- Upright web between the upper and lower skins of a drone's wing. It keeps the thin skins from buckling at 3 g.
- Datum: the wing's root end and nose.
- The web stands 90 mm aft of the nose. The next one is at 142 mm.
- The skins are 0.95 mm polycarbonate. The gap between them is 51 mm at the root and 44 mm at 411 mm out.
- A thick rib's face closes the bay at 411.5 mm out. A fitting at the root reaches to 10 mm.
- A 3 mm rib crosses at 215 mm. It is already in place when the web comes down from above, and has a notch 7.5 mm deep in its top edge.
- The web is bonded to both skins and must grow with them from -10 to +40 °C.
- 240 pieces yearly.

A web that grows differently from the skins would strain its glue lines, so I use the skins' own plastic. It is milled from 1.5 mm sheet. A laser would char the edges and leave them stressed, and they carry all the glue. A 1 mm cutter keeps the slot's inner corners clear of the rib.

With webs at 90 and 142 mm, the skin strip between them is 52 mm wide and buckles at about 3.6 x 2,400 x (0.95 / 52)² = 2.9 MPa. Twice the width would give a quarter of that.

The web runs from 16 to 411 mm, which clears the root fitting by 6 mm. Its edges follow both skins with 0.1 mm for glue. A 3.3 mm slot, open below, lets it drop over the rib. The 7 mm bridge left on top lies in the rib's notch, so the web stays one piece.

It mainly holds the skins apart, so its middle can go: six openings leave rims of about 6 mm.

CAD program (CadQuery, mm):

```python
"""Wing web A."""

import math
import cadquery as cq

UPPER, LOWER = 1, -1
SKIN = 0.95
GLUE = 0.1
LIP = 0.5

WING = ((0, 0, 371, 52), (1460, 77, 338, 31))  # x, leading edge, trailing edge, thickness inside the skins; NACA 4414 to 4412
CAMBER = 0.04
RIB = 3
BOOM_RIB = 25
BOOM_RIB_X = 424
WEB, WEB_BRIDGE, WEB_RIM, WEB_PITCH = 1.5, 7, 6, 62  # thickness; depth where it crosses a rib; rim and pitch of its openings
RIB_X = 215


def between(rows, at):
    """The row at any place along the span."""
    a, b = rows
    t = (at - a[0]) / (b[0] - a[0])
    return [u + (v - u) * t for u, v in zip(a, b)]


def ordinate(u, thickness, camber, side):
    """A NACA four-digit section of chord 1."""
    half = 5 * thickness * (0.2969 * math.sqrt(u) - 0.126 * u - 0.3516 * u ** 2 + 0.2843 * u ** 3 - 0.1036 * u ** 4)
    return camber * ((0.8 * u - u * u) / 0.16 if u < 0.4 else (0.2 + 0.8 * u - u * u) / 0.36) + side * half


def wing_z(x, y, side):
    """The height of a skin's inner face."""
    _, lead, trail, thickness = between(WING, x)
    lead, trail = lead + SKIN, trail - SKIN - LIP
    chord = trail - lead
    u = min(max((y - lead) / chord, 0), 1)
    return chord * ordinate(u, thickness / chord, CAMBER, side) + side * LIP * u


def make_web(y, x0, x1):
    """Stands between the wing's skins, slotted from below over the rib that it crosses. Its sketch is the wing's x and z."""
    x0, x1 = x0 + GLUE, x1 - GLUE

    def edge(x, side):
        return side * (min(side * wing_z(x, y + face * WEB / 2, side) for face in (-1, 1)) - GLUE)

    xs = [x0 + (x1 - x0) * n / 6 for n in range(7)]
    lower = [(x, edge(x, LOWER)) for x in xs]
    upper = [(x, edge(x, UPPER)) for x in xs]
    web = (
        cq.Workplane("XY")
        .spline(lower)
        .lineTo(*upper[-1])
        .spline(upper[-2::-1], includeCurrent=True)
        .close()
        .extrude(WEB / 2, both=True)
    )

    notch = (
        cq.Workplane("XY")
        .center(RIB_X, edge(RIB_X, UPPER) - WEB_BRIDGE - 60 / 2)
        .rect(RIB + 0.3, 60)
        .extrude(WEB, both=True)
    )
    web = web.cut(notch)

    for start, end in ((x0, RIB_X - RIB / 2), (RIB_X + RIB / 2, x1)):
        count = round((end - start) / WEB_PITCH)
        pitch = (end - start - WEB_RIM) / count
        for n in range(count):
            x = start + WEB_RIM / 2 + pitch * (n + 0.5)
            top, under = edge(x, UPPER), edge(x, LOWER)
            opening = (
                cq.Workplane("XY")
                .center(x, (top + under) / 2)
                .slot2D(pitch - WEB_RIM, round(top - under) - 2 * WEB_RIM)
                .extrude(WEB, both=True)
            )
            web = web.cut(opening)
    return web


result = make_web(90, 16, BOOM_RIB_X - BOOM_RIB / 2)
```
